A toy drone's battery slides into its tail and is taken out for every charge. This part is the open-topped box; a lid is later joined to its rim. Datum: the middle of the lower front edge, measuring back and up.

- Bay: 28.8 mm wide, 9.85 mm high under its lips, 79 mm long. The lid takes the top 0.9 mm.
- Bay floor: 1.2 mm thick, 0.05 mm below the case. It has a thumb opening 20 mm wide from 39.5 to 61.5 mm, and a catch opening 12 mm wide from 65 to 74.9 mm.
- Cell: 25 x 38 x 7 mm, with a 2.5 mm circuit strip ahead of it. It may swell a little.
- Socket: 8 mm wide, 4.6 mm high and 5.5 mm long, its underside 2 mm up, flush with the front. A 9.6 mm collar runs from 1.1 to 3.1 mm.
- The battery must lock by itself and come out with one hand, without tools.
- Low mass.
- 100,000 a year, plus spares.

The case is 28.4 mm wide, 79 mm long and 8.6 mm high, so with its lid it slides freely in the bay. Its 0.9 mm floor leaves 7.7 mm for the 7 mm cell, which gives room to swell. A cross wall behind the cell stops it from sliding back. Double-sided tape under the cell holds it otherwise, and keeps its circuit strip off the ribs behind the socket.

The catch is part of the ABS moulding. A tongue 9 mm wide is cut free on three sides and carries a ramped pad 1.4 mm deep. The pad rides up on the bay's floor and drops into the catch opening. The tongue thins from 2 mm at its root to 0.9 mm, which spreads the bending along it.

To take the battery out, a finger lifts the pad while a thumb pulls in a pocket 16 mm wide and 2.4 mm deep, placed over the thumb opening.

A notch in the front wall holds the socket. The wall, 0.9 mm thick, stands ahead of the collar and takes the pull of unplugging, and ribs behind the socket take the push.

Behind the cell the box is only a handle, so its floor and sides have windows.

The part in FreeCAD (millimetres):

```python
"""Battery case."""

import math

import FreeCAD as App
import Part
from FreeCAD import Vector

CORNER_R = 0.5  # inside, where walls meet
DRAFT = 1.0
PIN_DRAFT = 0.6
SHUT_OFF = 3  # the lean of edges at which the mould's halves close on each other
CASE_W, CASE_L, CASE_H, CASE_WALL = 28.4, 79, 8.6, 0.9
LATCH_W = 9
LATCH_Y = (59, 75)
LATCH_PAD = (68.5, 72, 74.5)
LATCH_DROP = 1.4
LATCH_ROOT = 2
THUMB_W, THUMB_Y, THUMB_DEPTH = 16, (51, 56), 2.4
CASE_WINDOW = (6.8, 12.4, 60, 76.5)
SIDE_WINDOW = (53, 74, 2.6)
CONNECTOR, CONNECTOR_Z = (8, 5.5, 4.6), 2


def lean(height, angle=DRAFT):
    return abs(height) * math.tan(math.radians(angle))


def outline(plan, z=0, inset=0):
    """The wire round a plan (x0, x1, y0, y1, corner radius) that is drawn in by inset."""
    x0, x1, y0, y1, radius = plan
    x0, x1, y0, y1 = x0 + inset, x1 - inset, y0 + inset, y1 - inset
    if not radius:
        return Part.makePolygon([Vector(x, y, z) for x, y in ((x0, y0), (x1, y0), (x1, y1), (x0, y1), (x0, y0))])
    r = radius - inset
    m = r * (1 - math.sqrt(0.5))
    # start, middle and end of each corner
    corners = [
        [(x0, y0 + r), (x0 + m, y0 + m), (x0 + r, y0)],
        [(x1 - r, y0), (x1 - m, y0 + m), (x1, y0 + r)],
        [(x1, y1 - r), (x1 - m, y1 - m), (x1 - r, y1)],
        [(x0 + r, y1), (x0 + m, y1 - m), (x0, y1 - r)],
    ]
    corners = [[Vector(x, y, z) for x, y in corner] for corner in corners]
    edges = []
    for corner, following in zip(corners, corners[1:] + corners[:1]):
        edges.append(Part.Arc(*corner).toShape())
        edges.append(Part.LineSegment(corner[2], following[0]).toShape())
    return Part.Wire(edges)


def drafted(plan, z0, z1, draft=DRAFT, inset=0):
    """A plan drawn from z0 to z1, narrowing by its draft."""
    return Part.makeLoft([outline(plan, z0, inset), outline(plan, z1, inset + lean(z1 - z0, draft))], True, True)


def slab(profile, half):
    """A profile of (y, z) points, extruded along x from -half to half."""
    points = [Vector(-half, y, z) for y, z in profile]
    return Part.Face(Part.makePolygon(points + points[:1])).extrude(Vector(2 * half, 0, 0))


def rounded(room, radius, z):
    """A room with a radius round its floor or roof at z."""
    return room.makeFillet(radius, [e for e in room.Edges if all(abs(v.Z - z) < 1e-4 for v in e.Vertexes)])


def footed_rib(y, half, thickness, top, floor):
    """A drafted rib along x whose root is rounded into the floor."""
    root = thickness / 2 + lean(top - floor, PIN_DRAFT)
    foot = root + CORNER_R + 0.05
    section = [(thickness / 2, top), (root, floor), (foot, floor), (foot, floor - 0.4)]
    section += [(-u, z) for u, z in reversed(section)]
    rib = slab([(y + u, z) for u, z in section], half)
    roots = [
        e for e in rib.Edges
        if abs(e.CenterOfMass.z - floor) < 1e-4 and abs(abs(e.CenterOfMass.y - y) - root) < 1e-4
    ]
    return rib.makeFillet(CORNER_R, roots)


CASE_PLAN = (-CASE_W / 2, CASE_W / 2, 0, CASE_L, CASE_WALL + 0.7)


def case_room():
    room = drafted(CASE_PLAN, CASE_H + 1, CASE_WALL, PIN_DRAFT, CASE_WALL - lean(1, PIN_DRAFT))
    return rounded(room, CORNER_R, CASE_WALL)


def side_windows():
    """Notches in the handle's walls, which the lid bridges."""
    y0, y1, sill = SIDE_WINDOW
    run = lean(CASE_H + 1 - sill, 10)
    notch = slab([(y0, CASE_H + 1), (y0 + run, sill), (y1 - run, sill), (y1, CASE_H + 1)], CASE_W)
    return notch.makeFillet(1.5, [e for e in notch.Edges if abs(e.CenterOfMass.z - sill) < 1e-4 and e.Length > CASE_W])


def socket_notch():
    half = (CONNECTOR[0] + 0.1) / 2
    return drafted((-half, half, -2, 2, 0), CONNECTOR_Z, CASE_H + 1, -SHUT_OFF)


def latch_slots():
    y0, y1 = LATCH_Y
    half = LATCH_W / 2
    points = [(-half - 1, y0), (-half, y0), (-half, y1), (half, y1), (half, y0), (half + 1, y0), (half + 1, y1 + 1), (-half - 1, y1 + 1)]
    points = [Vector(x, y, -0.5) for x, y in points]
    return Part.Face(Part.makePolygon(points + points[:1])).extrude(Vector(0, 0, LATCH_ROOT + 0.5))


def thumb_pocket(wall=0):
    """A recess in the floor by which a thumb draws the battery out."""
    plan = (-THUMB_W / 2, THUMB_W / 2, *THUMB_Y, 1)
    pocket = drafted(plan, 0.1 if wall else -0.1, THUMB_DEPTH + wall, inset=-wall)
    return rounded(pocket, CORNER_R + wall, THUMB_DEPTH + wall)


case = drafted(CASE_PLAN, CASE_H, 0, PIN_DRAFT)
for room in (case_room(), socket_notch(), side_windows()):
    case = case.cut(room)

# latch: a tongue that tapers from the thumb pocket's wall, with a ramped pad
tongue = [(THUMB_Y[1], 0.4), (THUMB_Y[1], LATCH_ROOT), (LATCH_Y[0] + 1, LATCH_ROOT), (LATCH_PAD[1], CASE_WALL), (LATCH_PAD[1], 0.4)]
case = case.fuse(slab(tongue, LATCH_W / 2))
case = case.fuse(Part.makeBox(CASE_W - 1, LATCH_Y[0] - THUMB_Y[1], LATCH_ROOT - 0.4, Vector(-CASE_W / 2 + 0.5, THUMB_Y[1], 0.4)))
case = case.removeSplitter().cut(latch_slots())
pad = [(LATCH_PAD[0], 0), (LATCH_PAD[1], -LATCH_DROP), (LATCH_PAD[2], -LATCH_DROP), (LATCH_PAD[2], 0)]
case = case.fuse(slab(pad, LATCH_W / 2 - 0.5)).removeSplitter()

bulkhead = footed_rib(THUMB_Y[0] - CASE_WALL / 2, CASE_W / 2 - 0.5, CASE_WALL, CASE_H, CASE_WALL)
case = case.fuse(thumb_pocket(CASE_WALL)).fuse(bulkhead).removeSplitter()
case = case.cut(thumb_pocket())

window = Part.Face(outline((*CASE_WINDOW, 1.5))).extrude(Vector(0, 0, CASE_WALL))
case = case.cut(window).cut(window.mirror(Vector(0, 0, 0), Vector(1, 0, 0)))

# ribs under and behind the socket
for x in (-(CONNECTOR[0] - 1) / 2, (CONNECTOR[0] - 1) / 2):
    case = case.fuse(Part.makeBox(1, CONNECTOR[1], CONNECTOR_Z - 0.4, Vector(x - 0.5, 0.5, 0.4)))
    plan = (x - 0.6, x + 0.6, CONNECTOR[1] + 0.1, CONNECTOR[1] + 1.3, 0)
    case = case.fuse(drafted(plan, 0.4, CONNECTOR_Z + CONNECTOR[2], PIN_DRAFT))

result = case.removeSplitter()
Part.show(result)
```
